- Closes the top of a seawater hose valve, seals its rising stem and carries the stem's drive thread in the dry. Heights are from the body's top face.
- Body: 125 mm flange; recess 84 mm across and 5 mm deep, holding a rubber ring 83.5/75 × 2 mm to be squeezed to 1.6 mm; four M12 studs on a 102 mm circle.
- Stem: 20 mm shank; right-hand Tr20 x 4 thread from 57 to 140 mm when shut, rising 20.5 mm. The handwheel's hub starts at 140 mm.
- Stem seal: four 6 mm square packing rings, squeezed to 5 mm, under a gland 36 × 83 mm and 30 mm tall. The gland has a 31.8 mm sleeve and two M12 studs 60 mm apart. It must go in before the stem.
- The disc's nut must be stopped 17 mm below the face.
- Loads: 8.7 kN of upward stem thrust; 12 bar inside.
- 1,500 a year.

One piece has to keep seal, thread and seat in line, so I cast flange, stuffing box and yoke together in phosphor bronze. The sand mould parts in the plane of the yoke, and legs and window have draft from there.

An 83.9 mm spigot centres it. The spigot reaches 3.4 mm into the recess, leaving 1.6 mm for the gasket, and then a 119 mm raised face, which reaches out past the stud holes, lands on the body. The nuts therefore clamp metal on metal, and the four studs take the upward thrust.

The box is 32 mm across and 28 mm deep, with a tapered mouth that leads the packing in. A 60 mm wide window leaves 68.5 mm above the box, enough to pass the gland in endwise.

The legs are T-shaped: an 8 × 22 mm web with an 8 mm rib outside. The threaded boss is 31 mm long; over 7.75 turns the thrust presses the flanks with about 10 MPa. A 40 mm nose reaches down 17 mm as the stop for the disc's nut.

The part in CadQuery (millimetres):

```python
"""Bonnet; z = 0 is the underside of its flange, 1 mm above the body's top face."""

import math
import cadquery as cq

DRAFT, FLANGE_DRAFT, ROUND, BLEND = 2, 1, 1.5, 2.5  # cast faces, edges and corners
EDGE = 0.5
SPOT_H = 3
M12 = 12
M12_DRILL = 10.2
M12_CLEAR = 13.5
SQUEEZE = 0.2  # of the flat rubber gaskets
BONNET_GASKET_T = 2
FLANGE_D = 130
FLANGE_T = 14
TOP_Z = 151
JOINT_D = 125
STUD_PCD = 102
RECESS_D = 84
RECESS_H = 5
SEAT_Z = 78
JOINT_GAP, BONNET_T, NUT_SPOT = 1, 15, 22
BONNET_Z = TOP_Z + JOINT_GAP
STOP_D = 119  # a raised face that lands on the body, metal to metal, out past the studs
SPIGOT_D, SPIGOT_H = RECESS_D - 0.1, JOINT_GAP + RECESS_H - (1 - SQUEEZE) * BONNET_GASKET_T
NOSE_D, NOSE_ROOT_D, NOSE_H, STEM_HOLE, BOX_D, BOX_FLOOR, GLAND_TAP, GLAND_DRILL = 40, 44, 18, 20.2, 32, -2, 16, 21
BOX_MOUTH_D, BOX_MOUTH_L = 33.8, 2.5  # the lead-in for the packing
BOX_TOP, BOX_BOSS_D, BOX_EAR_D, GLAND_SPAN = 26, 46, 24, 60
WINDOW_W, WINDOW_TOP, WINDOW_R, WEB_T, WEB_W = 60, 94.5, 12, 8, 22
RIB_X, RIB_LEAN, RIB_TOP, RIB_R, RIB_T, RIB_BLEND = 58, 6, 115, 30, 8, 3
BOSS_D, BOSS_TOP = 38, 125.5
POCKET_Z = 6
STEM_Z, STEM_TURN = SEAT_Z + POCKET_Z, -54
STEM_D = 20
LEAD = 4
NUT_MINOR = 16
NUT_MAJOR = 20.5
GROOVE_TIP = 1.4
FLANK = 15
THREAD_FROM = 124
STEM_THREAD_Z = THREAD_FROM - LEAD  # where the groove starts
YOKE_THREAD_Z = STEM_Z + STEM_THREAD_Z + (9.5 - STEM_TURN / 360) * LEAD - BONNET_Z  # in step with the stem's ridge
BONNET_RIM = [(0, -NOSE_H), (NOSE_D, -NOSE_H), (NOSE_ROOT_D, -SPIGOT_H), (SPIGOT_D - 2 * EDGE, -SPIGOT_H), (SPIGOT_D, EDGE - SPIGOT_H), (SPIGOT_D, -JOINT_GAP),
              (STOP_D, -JOINT_GAP), (STOP_D, 0), (JOINT_D - 2 * EDGE, 0), (JOINT_D, EDGE), (JOINT_D, BONNET_T), (JOINT_D - 2.4, BONNET_T + 1.2)]
BOX_WALL = [(BOX_MOUTH_D, BOX_TOP + 1), (BOX_D, BOX_TOP + 1 - BOX_MOUTH_L), (BOX_D, BOX_FLOOR)]
GLAND_STUDS = [(0, y) for y in (-GLAND_SPAN / 2, GLAND_SPAN / 2)]
FRONT = cq.Workplane("XZ").rect(4 * TOP_Z, 4 * TOP_Z).extrude(2 * TOP_Z)  # the half space y < 0


def tan(degrees):
    return math.tan(math.radians(degrees))


def turned(*corners):
    """A solid about z, from the corners (diameter, z) of its section."""
    return cq.Workplane("XZ").polyline([(d / 2, z) for d, z in corners]).close().revolve(360, (0, 0, 0), (0, 1, 0))


def turned_off(outline):
    """What the lathe takes off a flange; outline runs from the axis over the face and round the rim."""
    (_, face), (_, back) = outline[0], outline[-1]
    beyond = face + math.copysign(FLANGE_T, face - back)
    return turned(*outline, (2 * FLANGE_D, back), (2 * FLANGE_D, beyond), (0, beyond))


def cast_disc(d, bottom, top):
    """A disc about z whose faces have draft from the parting y = 0; bottom and top hold at its thinnest."""
    rise = d / 2 * tan(FLANGE_DRAFT)
    return (
        cq.Workplane("YZ")
        .polyline([(-d, bottom + rise), (0, bottom - rise), (d, bottom + rise), (d, top - rise), (0, top + rise), (-d, top - rise)])
        .close()
        .extrude(d, both=True)
        .intersect(cq.Workplane().cylinder(4 * TOP_Z, d / 2))
    )


def oval(mid_d, ear_d):
    """The outline of a gland flange, with its ears along y."""
    lean = math.asin((mid_d - ear_d) / GLAND_SPAN)
    (x0, y0), (x1, y1) = [(d / 2 * math.cos(lean), y + d / 2 * math.sin(lean)) for d, y in ((mid_d, 0), (ear_d, GLAND_SPAN / 2))]
    tip = (GLAND_SPAN + ear_d) / 2
    return (
        cq.Workplane()
        .moveTo(x0, -y0)
        .threePointArc((mid_d / 2, 0), (x0, y0))
        .lineTo(x1, y1)
        .threePointArc((0, tip), (-x1, y1))
        .lineTo(-x0, y0)
        .threePointArc((-mid_d / 2, 0), (-x0, -y0))
        .lineTo(-x1, -y1)
        .threePointArc((0, -tip), (x1, -y1))
        .close()
    )


def thread_groove(root_d, open_d, z, turns):
    """The turns of a trapezoidal groove that starts on +x at z."""
    wide = GROOVE_TIP / 2 + abs(open_d - root_d) / 2 * tan(FLANK)
    helix = cq.Workplane(obj=cq.Wire.makeHelix(LEAD, LEAD, STEM_D / 2))
    turn = (
        cq.Workplane("XZ")
        .polyline([(root_d / 2, -GROOVE_TIP / 2), (open_d / 2, -wide), (open_d / 2, wide), (root_d / 2, GROOVE_TIP / 2)])
        .close()
        .sweep(helix, isFrenet=True)
    )
    return [turn.translate((0, 0, z + k * LEAD)) for k in range(turns)]


def arch(half_width, lean, top, radius, thick):
    """A round-shouldered plate across the bonnet, with draft and rounded edges."""
    foot, head = half_width + BONNET_T * tan(lean), half_width - (top - BONNET_T) * tan(lean)
    side = cq.Sketch().polygon([(-foot, 0), (foot, 0), (head, top), (-head, top), (-foot, 0)]).vertices(">Y").fillet(radius)
    return (
        cq.Workplane("XZ")
        .placeSketch(side)
        .extrude(thick / 2, both=True, taper=DRAFT)
        .edges()
        .filter(lambda e: abs(e.Center().y) > thick / 3 and e.Center().z > 1)
        .fillet(ROUND)
    )


def on_boss(edge):
    """Whether an edge is where the threaded boss meets the legs."""
    on_wall = all(abs(math.hypot(p.x, p.y) - BOSS_D / 2) < 0.01 for p in edge.positions([0, 0.5, 1]))
    return on_wall and edge.Center().z > BOX_TOP + 1 and edge.BoundingBox().zmax < RIB_TOP + 1


def yoke():
    """Two T-section legs that carry the threaded boss."""
    web_x, web_top = WINDOW_W / 2 + WEB_T, WINDOW_TOP + WEB_T
    around_web = cq.selectors.BoxSelector(
        (-web_x - 1, -RIB_T / 2 - 1, -1), (web_x + 1, RIB_T / 2 + 1, web_top + 1), boundingbox=True
    )
    legs = (
        arch(web_x, 0, web_top, WINDOW_R + WEB_T, WEB_W)
        .union(arch(RIB_X, RIB_LEAN, RIB_TOP, RIB_R, RIB_T))
        .edges(around_web)
        .filter(lambda e: abs(e.Center().y) > RIB_T / 3 and e.Center().z > 1)
        .fillet(RIB_BLEND)
    )
    boss = cq.Workplane(origin=(0, 0, BOX_TOP)).circle(BOSS_D / 2).extrude(BOSS_TOP - BOX_TOP)
    opening = cq.Sketch().rect(WINDOW_W, 2 * WINDOW_TOP).vertices().fillet(WINDOW_R)
    window = cq.Workplane("XZ").placeSketch(opening).extrude(BOSS_D, both=True, taper=-DRAFT)
    below = cq.Workplane().rect(2 * FLANGE_D, 2 * FLANGE_D).extrude(BONNET_T / 2, both=True)
    return legs.union(boss).edges().filter(on_boss).fillet(BLEND).cut(window).cut(below)


def at_foot(edge):
    """Whether an edge is where the boss or a leg stands on the flange."""
    middle = edge.positionAt(0.5)
    return BONNET_T <= middle.z <= BONNET_T + 2 and middle.y < -0.01 and middle.Length < JOINT_D / 2


def bonnet_outside(stock=0):
    """The outside of the bonnet as cast: flange, the boss of the stuffing box, yoke, spigot and nose."""
    boss = (
        oval(BOX_BOSS_D, BOX_EAR_D)
        .extrude(2 * BOX_TOP)
        .intersect(cast_disc(GLAND_SPAN + BOX_EAR_D + 2, 1, BOX_TOP - 0.5))
        .intersect(FRONT)
        .edges()
        .filter(lambda e: e.Center().z > BOX_TOP - 1 and e.Center().y < -1)
        .fillet(ROUND)
    )
    return (
        cast_disc(JOINT_D + 2 * stock, -JOINT_GAP - stock, BONNET_T)
        .union(boss)
        .union(yoke())
        .intersect(FRONT)
        .edges()
        .filter(at_foot)
        .fillet(BLEND)
        .mirror("XZ", union=True)
        .union(cast_disc(SPIGOT_D + 2 * stock, -SPIGOT_H - stock, 1))
        .union(cast_disc(NOSE_ROOT_D + 2 * stock, -NOSE_H - stock, 1))
    )


bonnet = (
    bonnet_outside()
    .cut(turned_off(BONNET_RIM))
    .cut(turned((0, -NOSE_H), (STEM_HOLE, -NOSE_H), (STEM_HOLE, BOX_FLOOR), *BOX_WALL[::-1], (0, BOX_TOP + 1)))
)
bonnet = (
    bonnet.copyWorkplane(cq.Workplane(origin=(0, 0, BONNET_T)))
    .polarArray(STUD_PCD / 2, 45, 360, 4)
    .circle(M12_CLEAR / 2)
    .cutBlind(-(BONNET_T + JOINT_GAP))
    .polarArray(STUD_PCD / 2, 45, 360, 4)
    .circle(NUT_SPOT / 2)
    .cutBlind(SPOT_H)
)
bonnet = (
    bonnet.copyWorkplane(cq.Workplane(origin=(0, 0, BOX_TOP)))
    .pushPoints(GLAND_STUDS)
    .circle(M12 / 2)
    .cutBlind(-GLAND_TAP)
    .pushPoints(GLAND_STUDS)
    .circle(M12_DRILL / 2)
    .cutBlind(-GLAND_DRILL)
)
bonnet = (
    bonnet.copyWorkplane(cq.Workplane(origin=(0, 0, BOSS_TOP)))
    .circle(NUT_MINOR / 2)
    .cutBlind(-(BOSS_TOP - WINDOW_TOP + 1))
)
for turn in thread_groove(NUT_MAJOR, NUT_MINOR - 0.4, YOKE_THREAD_Z, 10):
    bonnet = bonnet.cut(turn)

result = bonnet
```
